A servo motor's stator is a ring of twelve separately wound teeth, and this sheet is one layer of one tooth with its share of the yoke; stacks are 36 mm long and 30,000 motors a year take about 26 million sheets. From the shaft axis: the ten-pole rotor reaches radius 41.3 and turns at up to 3000 rpm, a frame bored to 120.6 mm is shrunk on with 0.1 mm of interference, a 4 mm dowel in that frame reaches in to radius 58.4 on the tooth's centreline and takes 234 N, and the end insulators have 1.8 mm pegs on that line at radius 48.5 and 56. The tooth carries 38 turns of 1.07 mm wire, and the ring must hold together before its frame is on.

Ten poles at 3000 rpm reverse the flux 500 times a second, so the core has to be thin sheet. I use M400-50A, 0.5 thick, 72 to a stack. A compound die cuts holes and outline in one stroke, which keeps them true to each other, and varnish already on the strip bonds the stack.

The tooth is 11.6 wide and widens to a 16.4 shoe at the bore, which is 83.6 across and so clears the rotor by 0.5. The slot's floor is flat, so the yoke is 6.5 deep beside the tooth and narrows to 5.0 at the joints.

One edge of the yoke has a round bulb, 2.36 across, and the other an eye of 2.4. The eye's mouth is narrower than the bulb, so segments slide together endwise and cannot pull apart. The back is cut to 60.35 radius for the shrink fit. A groove 4.1 wide in it takes the dowel, and two 2 mm holes take the insulators' pegs.

The model, in FreeCAD:

```python
"""Stator lamination. The bulb on one edge slides into the next segment's eye, which is undercut, so that the ring holds together by itself."""

import math
import FreeCAD as App
import Part
from FreeCAD import Vector

SEAT_R = 60.3
KEY_PLAY = 0.1
TEETH = 12
SHEET = 0.5
SHRINK, GAP_R = 0.1, 41.8  # the frame grips up to 105 C with the stator 15 K hotter; without that grip the dowel, a shoulder in the frame's bore, the locks and epoxy in the back groove hold
STATOR_R = SEAT_R + SHRINK / 2
STATOR_PIN = (4, 6)
BACK_GROOVE_X = 58.2
TOOTH_W, SLOT_X, NECK_X, SHOE_X, SHOE_W = 11.6, 53.5, 44.1, 42.2, 16.4
LOCK_R, LOCK_D, LOCK_OUT, LOCK_PLAY, PEG_D, PEG_X = 57.9, 2.4, 0.8, 0.02, 2, (48.5, 56)

ORIGIN, Z = Vector(0, 0, 0), Vector(0, 0, 1)


def slope(degrees):
    return math.tan(math.radians(degrees))


def upright(shape):
    """The edges that run through the sheet's thickness."""
    return [e for e in shape.Edges if abs(e.CenterOfMass.z - SHEET / 2) < 0.001]


def outline(points):
    """A sheet with a closed outline through (u, v) or (u, v, corner radius)."""
    corners = [Vector(p[0], p[1], 0) for p in points]
    sheet = Part.Face(Part.makePolygon(corners + corners[:1])).extrude(Z * SHEET)
    for u, v, radius in (p for p in points if len(p) > 2):
        corner = Vector(u, v, SHEET / 2)
        sheet = sheet.makeFillet(radius, [e for e in upright(sheet) if e.CenterOfMass.distanceToPoint(corner) < 0.001])
    return sheet


def lock(radius, way):
    """The round of a bulb or an eye, with its seam turned away from the face that stays."""
    pin = Part.makeCylinder(radius, SHEET).rotated(ORIGIN, Z, -90)
    return pin.translated(Vector(LOCK_R, LOCK_OUT, 0)).rotated(ORIGIN, Z, way * 180 / TEETH)


edge = slope(180 / TEETH)
side = [(70, 70 * edge), (SLOT_X, SLOT_X * edge), (SLOT_X, TOOTH_W / 2, 0.5), (NECK_X, TOOTH_W / 2, 1), (SHOE_X, SHOE_W / 2, 0.5), (GAP_R - 5, SHOE_W / 2)]
bulb, eye = lock(LOCK_D / 2 - LOCK_PLAY, 1), lock(LOCK_D / 2, -1)

ring = Part.makeCylinder(STATOR_R, SHEET).cut(Part.makeCylinder(GAP_R, SHEET))
ring = ring.rotated(ORIGIN, Z, 180)  # seams away from the tooth
part = ring.common(outline(side + [(p[0], -p[1], *p[2:]) for p in side[::-1]]))
part = part.fuse(bulb).cut(eye).removeSplitter()

mouths = []
for e in upright(part):
    c = e.CenterOfMass
    if abs(abs(c.y) - c.x * edge) < 0.001 and abs(math.hypot(c.x, c.y) - LOCK_R) < LOCK_D / 2:
        mouths.append(e)
part = part.makeFillet(0.25, mouths)

groove_w = STATOR_PIN[0] + KEY_PLAY
groove = Part.makeBox(5, groove_w, SHEET, Vector(BACK_GROOVE_X, -groove_w / 2, 0))
groove = groove.makeFillet(0.25, upright(groove))
pegs = [Part.makeCylinder(PEG_D / 2, SHEET, Vector(x, 0, 0)) for x in PEG_X]
for tool in [groove] + pegs:
    part = part.cut(tool)

result = part
Part.show(result)
```
